A robot that wears children's running shoes, size EU 31, needs a foot that fills them. You design the upper part, which gives the shoe something to be laced on and hides the metal inside. Two per robot, 400 a year.

Origin on the floor under the ankle. The piece stands on a rubber sole pad whose top is at 5 mm. The pad's edge runs round circles: radius 28 at 34 mm behind, radius 34 at 62 mm ahead and 5 mm to each side, radius 25 at 104 mm ahead. On the pad lies a metal plate, 2.8 mm smaller all round and 4.8 mm thick. From it rises the ankle block, 22.8 mm wide, from 37 mm ahead to 15 mm behind. The ankle axis is at 42 mm. Round it the shin's end, radius 16, swings 45 degrees each way. Over the toe the shoe has room up to 52 mm at 60 mm ahead and up to 38 mm at 100 mm ahead; behind that it is open at the top for the ankle.

Loads are the laces' pull and knocks at the toe.

The shoe wants a full toe and heel, and the shin wants the middle free. So the cover is a toe cap and a heel joined by a low saddle. The saddle's top is at 24 mm, 2 mm under the shin's lowest point, and rises steeply to about 51 mm at the toe and 52 mm at the heel, where the laces and the heel collar bear.

It is moulded in PC-ABS, which takes knocks without cracking, with a 2.5 mm wall that thickens to as much as 3.3 mm where the toe and the heel rise from the saddle. All walls lean inward by at least 1 degree toward the top, so the mould opens straight up and down. Inside corners have a 1.5 mm radius against cracks, but the window's four corners only 1.1 mm.

The lower edge follows the pad's outline and is bonded to the rubber over the full wall, just outside the plate. A window in the saddle lets the ankle block through with 1.6 mm on each side. Its edges lean 3 degrees, so the mould halves close on each other there and no slide is needed.

CAD program (CadQuery, mm):

```python
"""Foot cover."""

import math
import cadquery as cq

DRAFT, SHUT_OFF = 1, 3  # degrees, on moulded walls and in their windows
SOLE = 5
FOOT_WAIST = 24
FOOT_OUTLINE = [(34, 0, 28), (-62, 5, 34), (-104, 0, 25), (-62, -5, 34)]
FOOT_ROWS = [(-134, -34, 34, -16, 16, 2.6, 0), (-100, -42, 42, -37, 37, 2.6, 0), (-60, -45, 45, -51, 51, 2.8, 0), (-10, -42, 42, -55, 55, 3, 0), (40, -37, 37, -52, 52, 3, 0), (66, -32, 32, -36, 36, 3, 0)]
FOOT_INNER_R = 1.5  # in the cover's inside corners
BLOCK_HALF = 11.4
SHELL = 2.5


def polar(r, angle):
    return r * math.cos(math.radians(angle)), r * math.sin(math.radians(angle))


def belt(circles, z):
    """The outline at height z that runs anticlockwise round circles (x, y, r)."""
    angles = []
    for (x0, y0, r0), (x1, y1, r1) in zip(circles, circles[1:] + circles[:1]):
        angles.append(math.degrees(math.atan2(y1 - y0, x1 - x0) - math.acos((r0 - r1) / math.hypot(x1 - x0, y1 - y0))))

    def on(circle, angle):
        x, y, r = circle
        dx, dy = polar(r, angle)
        return x + dx, y + dy

    sketch = cq.Workplane("XY", origin=(0, 0, z)).moveTo(*on(circles[0], angles[-1]))
    for i, circle in enumerate(circles):
        a, b = angles[i - 1], angles[i]
        sketch = sketch.threePointArc(on(circle, a + (b - a) % 360 / 2), on(circle, b))
        if i < len(circles) - 1:
            sketch = sketch.lineTo(*on(circles[i + 1], b))
    return sketch.close()


def grown(circles, by):
    return [(x, y, r + by) for x, y, r in circles]


def cross_section(x, y0, y1, z0, z1, n, mid):
    """The outline across X at x: y0 to y1 wide at height mid, z0 to z1 high. n: 2 an ellipse, 3 full, 6 nearly square."""
    y, half, edges = (y0 + y1) / 2, (y1 - y0) / 2, []
    for high in (z1 - mid, z0 - mid):
        turns = [k * math.pi / 400 for k in range(401)]
        rises = [abs(math.sin(t)) ** (2 / n) if 0 < k < 400 else 0 for k, t in enumerate(turns)]
        fine = [cq.Vector(x, y + half * math.copysign(abs(math.cos(t)) ** (2 / n), math.cos(t)), mid + high * rise) for t, rise in zip(turns, rises)]
        run = [0]
        for a, b in zip(fine, fine[1:]):
            run.append(run[-1] + (b - a).Length)
        points, i = [fine[0]], 0
        for k in range(1, 12):
            s = run[-1] * k / 12
            while run[i + 1] <= s:
                i += 1
            points.append(fine[i] + (fine[i + 1] - fine[i]) * ((s - run[i]) / (run[i + 1] - run[i])))
        points.append(fine[-1])
        ways = [cq.Vector(0, 0, way * high).normalized() * (run[-1] / 12) for way in (1, -1)]
        edges.append(cq.Edge.makeSpline(points, tangents=ways, parameters=[float(k) for k in range(13)], scale=False))
    return cq.Wire.assembleEdges(edges)


def even(rows):
    """Rows at even steps, on curves that pass through the given ones and never overshoot them."""
    steps = [math.hypot(b[0] - a[0], max(abs(v - u) for u, v in zip(a[1:5], b[1:5]))) for a, b in zip(rows, rows[1:])]
    rates = [[(v - u) / h for u, v in zip(a, b)] for a, b, h in zip(rows, rows[1:], steps)]
    slopes = [rates[0], *([2 * p * q / (p + q) if p * q > 0 else 0 for p, q in zip(a, b)] for a, b in zip(rates, rates[1:])), rates[-1]]
    out, count = [], min(max(round(sum(steps) / 13), 14), 42)
    for i in range(count):
        s, k = i * sum(steps) / (count - 1), 0
        while k < len(steps) - 1 and s > steps[k]:
            s, k = s - steps[k], k + 1
        t, h = s / steps[k], steps[k]
        out.append([(1 + 2 * t) * (1 - t) ** 2 * a + t * (1 - t) ** 2 * h * p + t * t * (3 - 2 * t) * b + t * t * (t - 1) * h * q for a, b, p, q in zip(rows[k], rows[k + 1], slopes[k], slopes[k + 1])])
    return out


def body(rows, wall=0.0):
    """A smooth solid along X through rows. With wall: the room inside, which runs past the open ends."""
    if wall:
        slope = lambda k, i: (rows[min(k + 1, len(rows) - 1)][i] - rows[max(k - 1, 0)][i]) / (rows[min(k + 1, len(rows) - 1)][0] - rows[max(k - 1, 0)][0])
        inner = [(r[0], *(r[i] + wall * math.hypot(1, slope(k, i)) * (1 if i % 2 else -1) for i in range(1, 5)), *r[5:]) for k, r in enumerate(rows)]
        first, *rest, last = inner
        rows = [(first[0] - 1, *first[1:]), *rest, (last[0] + 1, *last[1:])]
    return cq.Workplane(obj=cq.Solid.makeLoft([cross_section(*r) for r in even(rows)]))


def foot_form(wall):
    """Toe cap and heel, with the saddle between them in which the shin swings."""
    saddle = (
        cq.Workplane("XZ", origin=(0, 50, 0))
        .polyline([(-62 - wall, 60), (-38 - wall, FOOT_WAIST - wall), (24 + wall, FOOT_WAIST - wall), (40 + wall, 60)])
        .close()
        .extrude(100)
        .edges("|Y")
        .edges("<Z")
        .fillet(8 + wall)
    )
    z0 = SOLE - bool(wall)
    sides = belt(grown(FOOT_OUTLINE, -wall), z0).extrude(60 - z0, taper=DRAFT)
    return body(FOOT_ROWS, wall).intersect(sides).cut(saddle)


def block_window():
    x0, x1, z0 = -39, 16.5, FOOT_WAIST - 5
    sketch = cq.Sketch().rect(x1 - x0, 2 * (BLOCK_HALF + 1.6)).vertices().fillet(1)
    return cq.Workplane("XY", origin=((x0 + x1) / 2, 0, z0)).placeSketch(sketch).extrude(60 - z0, taper=-SHUT_OFF)


def is_corner(edge):
    """The room's sharp edges above the sole all run some way along X; its smooth seams do not."""
    box = edge.BoundingBox()
    return box.zmax > SOLE and box.xlen > 1


outside, inside = foot_form(0), foot_form(SHELL)
inside = inside.edges().filter(is_corner).fillet(FOOT_INNER_R)

result = outside.cut(inside).cut(block_window())
```
